On each side of a gripper carriage, the two ends of a toothed drive belt meet under a grooved block. Please design what closes that block from below and keeps the belt's teeth in the grooves.

The block is 80 mm long and 34 mm wide. The belt, 16 mm wide, runs along its middle with its back level with the block's lower face. Four M5 screws come down through the block on a pattern of 40 x 23 mm, and reach 5.7 mm below that face.

The grooves' flanks lean 20 degrees. If one belt took the whole peak force, it would press down with 300 N x tan 20° = 109 N.

On the front side it must also trip the overtravel sensors as soon as the block's end comes over them. They are inductive, 12 mm across, with a range of 2 mm on steel. Their faces lie 7 mm below the block, centred 6 mm off its middle line.

Quantity: 400 a year.

Both jobs suit a plain steel plate. It clamps the belt, and it is what an inductive sensor sees best; aluminium would shorten the 2 mm range. So it is laser cut from S235, tapped and zinc plated.

The thickness of 6 mm is set from both sides. The screws reach 5.7 mm down, so they end 0.3 mm inside the plate. They are 60 mm long, and their standard allows 0.6 mm more; such a screw stands out 0.3 mm, and still clears the sensors by 0.7 mm. Below the plate 1 mm is left to the sensors' faces, half their range. A 7 mm plate would touch them.

The four M5 holes are threaded in the plate itself, because nuts would not fit in that last millimetre. The screws fill 5.7 mm of thread, more than their own diameter, which is plenty for 109 N shared by four.

In outline it matches the block, 80 x 34 mm. The belt is then backed over its whole clamped length, and the plate's end trips the sensor just where the block ends.

CAD program (OpenSCAD, mm):

```openscad
// Clamp plate.

$fn = 96;

CLAMP_L = 80;
CLAMP_W = 34;
CLAMP_SCREWS = [40, 23];
CLAMP_PLATE_T = 6;
BOTH = [-1, 1];  // front and rear, or left and right
eps = 0.01;

// The four points of a rectangular hole pattern about (x, y).
function corners(dx, dy, x = 0, y = 0) =
    [for (i = BOTH, j = BOTH) [x + i * dx / 2, y + j * dy / 2]];

// Holes along z, right through a plate of thickness t.
module pierce(points, d, t) {
    for (p = points)
        translate([p[0], p[1], -eps])
            cylinder(d = d, h = t + 2 * eps);
}

module flat_plate(w, h, t, corner = 2) {
    linear_extrude(t)
        offset(r = corner)
            square([w - 2 * corner, h - 2 * corner], center = true);
}

difference() {
    flat_plate(CLAMP_L, CLAMP_W, CLAMP_PLATE_T);
    pierce(corners(CLAMP_SCREWS[0], CLAMP_SCREWS[1]), 5, CLAMP_PLATE_T);
}
```
